This latch holds a raised vehicle lift if the oil fails. Datum: its pivot axis; x toward the carriage, z up, in mm.
- Pivot pin 17.8 diameter, between side plates 22 apart.
- Column's back wall at x 25 to 31, with a 22 wide opening from z -21 to 74.
- A fixed sill, x 10 to 25, has its top at z -20 and is 60 tall.
- The carriage carries steps 20 thick, 100 apart, reaching from x 57 back to x 37. Rising steps must push past; a lowered step must rest on the latch with 54 kN. The slave cylinder stands on oil from the master's upper chamber, so if the master's carriage lands first, its latch carries the whole 49 kN vehicle and both carriages with their arms, about 5 kN.
- A hand lever, threaded M12, points backward, 10° below level.
- A 12 mm cross pin at (-30, 42) takes the rope and return spring.
- Release within 40° of swing.
- 800 a year.

A loaded latch must not let go, so the step pushes its nose down onto the sill, while release swings the nose up. The load itself then blocks the lever.

Nose height matters. The tip reaches x 53 and overlaps the steps by 16 mm. At pivot level it would need 46 degrees to swing back past x 37, more than allowed. Set at z 55, it is clear after about 16 degrees.

The body is 20 mm 42CrMo4 plate, laser cut, with 1 mm of play on each side between the side plates. The step bears on 16 × 20 mm, 169 MPa, and the nose is hardened against wear. At the sill's edge the section is 75 mm deep, and the 20 mm overhang bends it to only 58 MPa.

The underside lies flat on the sill. A heel behind it, cut at the angle of the full swing, meets the sill's back at 40 degrees as the other stop. The tail is drilled and tapped M12 for the lever, and the finished piece is blackened.

CAD program (CadQuery, mm):

```python
"""Dog. At rest it lies on the sill; pulled clear, its heel meets the sill's back."""

from math import cos, radians, sin, tan
import cadquery as cq

BACK = -110
DOG_X = -135
DOG_T = 20
DOG_SWING = 40
DOG_PIN = (18, 62)
NOSE, NOSE_LAND, DOG_UNDER, DOG_HEEL = (53, 55), 6, -20, -44  # the nose stands high, and so leaves the steps in the first half of the swing
TAIL = 70
HANDLE_DIP = 10
HANDLE_D = 12
HANDLE_DEPTH = 15
ANCHOR_AT = (-30, 42)
ANCHOR_PIN = (12, 88)
SILL = (15, 60)

dip = radians(HANDLE_DIP)
swing = radians(DOG_SWING)

HANDLE = cq.Plane(
    origin=(-TAIL * cos(dip), 0, -TAIL * sin(dip)),
    xDir=(-sin(dip), 0, cos(dip)),
    normal=(-cos(dip), 0, -sin(dip)),
)

wall = BACK - DOG_X
tail = [(p.x, p.z) for p in (HANDLE.toWorldCoords((side, 0, 0)) for side in (13, -13))]
heel_x = (wall - SILL[0]) * cos(swing) + DOG_HEEL * sin(swing)
heel_y = DOG_HEEL * cos(swing) - (wall - SILL[0]) * sin(swing)

part = (
    cq.Workplane("XZ")
    .polyline([
        (NOSE[0], NOSE[1] - NOSE_LAND),
        NOSE,
        (ANCHOR_AT[0] - 12, NOSE[1]),
        *tail,
        (heel_x, heel_y),
        (heel_x + (DOG_UNDER - heel_y) * tan(swing), DOG_UNDER),
        (wall + 1, DOG_UNDER),
    ])
    .close()
    .extrude(DOG_T / 2, both=True)
    .edges("|Y").edges(">Z").edges("<X")
    .fillet(8)
)

pins = (
    cq.Workplane("XZ")
    .circle(DOG_PIN[0] / 2)
    .moveTo(*ANCHOR_AT)
    .circle(ANCHOR_PIN[0] / 2)
    .extrude(DOG_T, both=True)
)
part = part.cut(pins)

part = part.cut(cq.Workplane(HANDLE).circle(HANDLE_D / 2).extrude(-(HANDLE_DEPTH + 3)))
part = part.cut(cq.Workplane(HANDLE).circle(10.2 / 2).extrude(-(HANDLE_DEPTH + 9)))

result = part
```
